24 drive trays (60 N together) slide on this floor. Datum: chassis centre, drive-bay front, chassis underside; mm, seen from the rear.

- Trays: undersides 4.65 up, pitch 17.2 from 196 left, plus 1.6 after the 8th and 16th. Each covers 8.45 left to 4 right of its centre. Guide them sideways.
- Lever heels: 6 wide, centred 3.3 left of each tray's centre, 3.3 to 8 in, reaching 1.8 below the tray. Each pulls forward with 40 N.
- Backplane: front face 132.5 in; holes 12.5 up at -199.5, -113.5, 5.5, 110.3, 199.3. A card pushes it forward with 80 N between 9 and 101 right.
- Two upright partitions, 1.21 thick, at -66.2 and 73; tabs 6 wide at 42, 68, 115 in.
- Tub: walls 433.2 apart, holes 19 up at 56 and 112 in; floor top 1.2 up, holes at -16 and 123.2, 116.5 in.

The trays need guides, slots and fixings at 24 places, which suits a turret punch: one sheet of 1.21 mm galvanised steel, with every form struck from it.

The gap between neighbouring trays is 4.75 mm. Lanced bridges 4.2 mm wide and 1.21 mm high stand in it, two to a lane and 30 mm long. They begin 5 mm behind the front, so a tray is resting on the floor before it is steered.

Each lever heel gets a slot 8 x 8.5 mm, which leaves a 3 mm strip at the front edge to pull on. Taken as a simple beam, it sees 40 x 8 / 4 / (1.21 x 3² / 6) = 44 MPa.

At the back, five tabs with tapped collars hold the backplane, and two plain ones at 25.7 and 78.9 mm back it where the card pushes. Side flanges are riveted to the tub. Two embossed feet, 2.2 mm deep, reach the tub's floor and keep the middle from sagging.

The part in FreeCAD (millimetres):

```python
"""Cage floor. y runs forward from the chassis's rear, so the drive-bay front lies on y = 476."""

import math

import FreeCAD as App
import Part
from FreeCAD import Vector

T, R = 1.21, 1  # 18 gauge, inside bend radius
CLEAR_M3 = 3.4
COLLAR_H = 1.2
BRIDGE_L, BRIDGE_W = 30, 4.2
TAB_W = 6
WIDTH, HEIGHT, DEPTH = 438, 88, 476
MID = HEIGHT / 2
OUTER = WIDTH / 2 - T
INNER = OUTER - T
BAY_PITCH, BANK, BANK_GAP = 17.2, 8, 1.6
BAY_X = [-196 + k * BAY_PITCH + k // BANK * BANK_GAP for k in range(3 * BANK)]
TRAY_END = -130
RAIL_EDGE = 4
TRAY_IN = 35.15
TRAY_OUT = TRAY_IN + 4
CAGE = TRAY_OUT + 0.2  # half the clear height
FOOT_D, FOOT_H = 7, MID - CAGE - 2 * T
HANDLE_X = -0.3
HANDLE_W = 6
LOCK_SLOT = 8.5
CATCH_Y = -3
GUIDE_X = [x + RAIL_EDGE + 0.25 + BRIDGE_W / 2 for x in (BAY_X[0] - BAY_PITCH, *BAY_X)]
PARTITION_X = [(BAY_X[k - 1] + BAY_X[k]) / 2 for k in (BANK, 2 * BANK)]
PARTITION_TABS = (-42, -68, -115)
BACK_Y = DEPTH + TRAY_END - 2.5
BACK_TAB_X, BACK_TAB_W, BACK_TAB_Z = [BAY_X[k] - dx for k, dx in ((0, 3.5), (5, 3.5), (12, 6.5), (18, 6.5), (23, 3.5))], 9, 27
BACK_PROP_X = [BAY_X[k] - 3.5 for k in (13, 16)]  # plain tabs that back the backplane where the card pushes

CAGE_RIVETS = [(DEPTH - y, MID - 25) for y in (56, 112)]
FOOT_RIVETS = [(GUIDE_X[k], DEPTH - 116.5) for k in (11, 19)]  # hold the floor's middle to the tub
BACK_SCREWS = [(x, MID - 31.5) for x in BACK_TAB_X]
CAGE_BRIDGES = [(x, DEPTH - y) for x in GUIDE_X for y in (20, 93)]

top = MID - CAGE
bottom = top - T


def bent(origin, inward, run, rise, sweep):
    """Sheet folded up at a right angle, its outer corner at the origin."""

    def at(u, z):
        return origin + inward * u + Vector(0, 0, z)

    c = R + T
    outer = c - (R + T) * math.sqrt(0.5)
    inner = c - R * math.sqrt(0.5)
    floor = Part.makePolygon([at(c, T), at(run, T), at(run, 0), at(c, 0)])
    wall = Part.makePolygon([at(0, c), at(0, rise), at(T, rise), at(T, c)])
    outer_bend = Part.Arc(at(c, 0), at(outer, outer), at(0, c)).toShape()
    inner_bend = Part.Arc(at(T, c), at(inner, inner), at(c, T)).toShape()
    profile = Part.Wire([*floor.Edges, outer_bend, *wall.Edges, inner_bend])
    return Part.Face(profile).extrude(sweep)


def slots(points, width, length):
    """Cutters through the sheet, centred on the points."""
    return [
        Part.makeBox(width, length, T, Vector(x - width / 2, y - length / 2, bottom))
        for x, y in points
    ]


# Sheet with its side flanges and back tabs
plate = Part.makeBox(
    2 * (INNER - 3), DEPTH - BACK_Y - 3, T, Vector(-(INNER - 3), BACK_Y + 3, bottom)
)
flange = bent(
    Vector(-INNER, DEPTH - 46, bottom), Vector(1, 0, 0), 5, MID - 19 - bottom, Vector(0, -76, 0)
)
folds = [flange, flange.mirror(Vector(0, 0, 0), Vector(1, 0, 0))]
for x in BACK_TAB_X + BACK_PROP_X:
    folds.append(
        bent(
            Vector(x - BACK_TAB_W / 2, BACK_Y, bottom),
            Vector(0, 1, 0),
            5,
            MID - BACK_TAB_Z - bottom,
            Vector(BACK_TAB_W, 0, 0),
        )
    )
plate = plate.fuse(folds).removeSplitter()

# Slots
lock_slots = slots(
    [(x + HANDLE_X - HANDLE_W / 2, DEPTH + CATCH_Y - LOCK_SLOT / 2) for x in BAY_X],
    HANDLE_W + 2,  # takes the lever's heel
    LOCK_SLOT,
)
partition_slots = slots(
    [(x, DEPTH + y) for x in PARTITION_X for y in PARTITION_TABS], T + 0.15, TAB_W + 0.2
)
plate = plate.cut(lock_slots + partition_slots)

# Threaded collars in the back tabs
back = [Vector(x, BACK_Y + T + COLLAR_H, z) for x, z in BACK_SCREWS]
plate = plate.fuse([Part.makeCylinder((3 + T) / 2, COLLAR_H, p, Vector(0, -1, 0)) for p in back])
plate = plate.cut(
    [Part.makeCylinder(3 / 2, 2 * (T + COLLAR_H), p, Vector(0, -1, 0)) for p in back]
)

# Rivet holes through both flanges
plate = plate.cut(
    [
        Part.makeCylinder(CLEAR_M3 / 2, WIDTH, Vector(-WIDTH / 2, y, z), Vector(1, 0, 0))
        for y, z in CAGE_RIVETS
    ]
)

# Embossed feet, each with a rivet hole
feet = [
    Part.makeCone(FOOT_D / 2, FOOT_D / 2 + FOOT_H, FOOT_H, Vector(x, y, T)) for x, y in FOOT_RIVETS
]
plate = plate.fuse(feet).cut([foot.translated(Vector(0, 0, T)) for foot in feet])
plate = plate.cut([Part.makeCylinder(CLEAR_M3 / 2, MID, Vector(x, y, 0)) for x, y in FOOT_RIVETS])

# Bridges that guide the rails
outline = [
    (BRIDGE_L / 2, 0),
    (BRIDGE_L / 2 - T, T),
    (-BRIDGE_L / 2 + T, T),
    (-BRIDGE_L / 2, 0),
    (-BRIDGE_L / 2, -T),
    (-BRIDGE_L / 2 + T, 0),
    (BRIDGE_L / 2 - T, 0),
    (BRIDGE_L / 2, -T),
]
outline = [Vector(-BRIDGE_W / 2, y, z) for y, z in outline]
strap = Part.Face(Part.makePolygon(outline + outline[:1])).extrude(Vector(BRIDGE_W, 0, 0))
bridges = [strap.translated(Vector(x, y, top)) for x, y in CAGE_BRIDGES]
plate = plate.cut(slots(CAGE_BRIDGES, BRIDGE_W, BRIDGE_L))
plate = plate.fuse(bridges)

result = plate
Part.show(result)
```
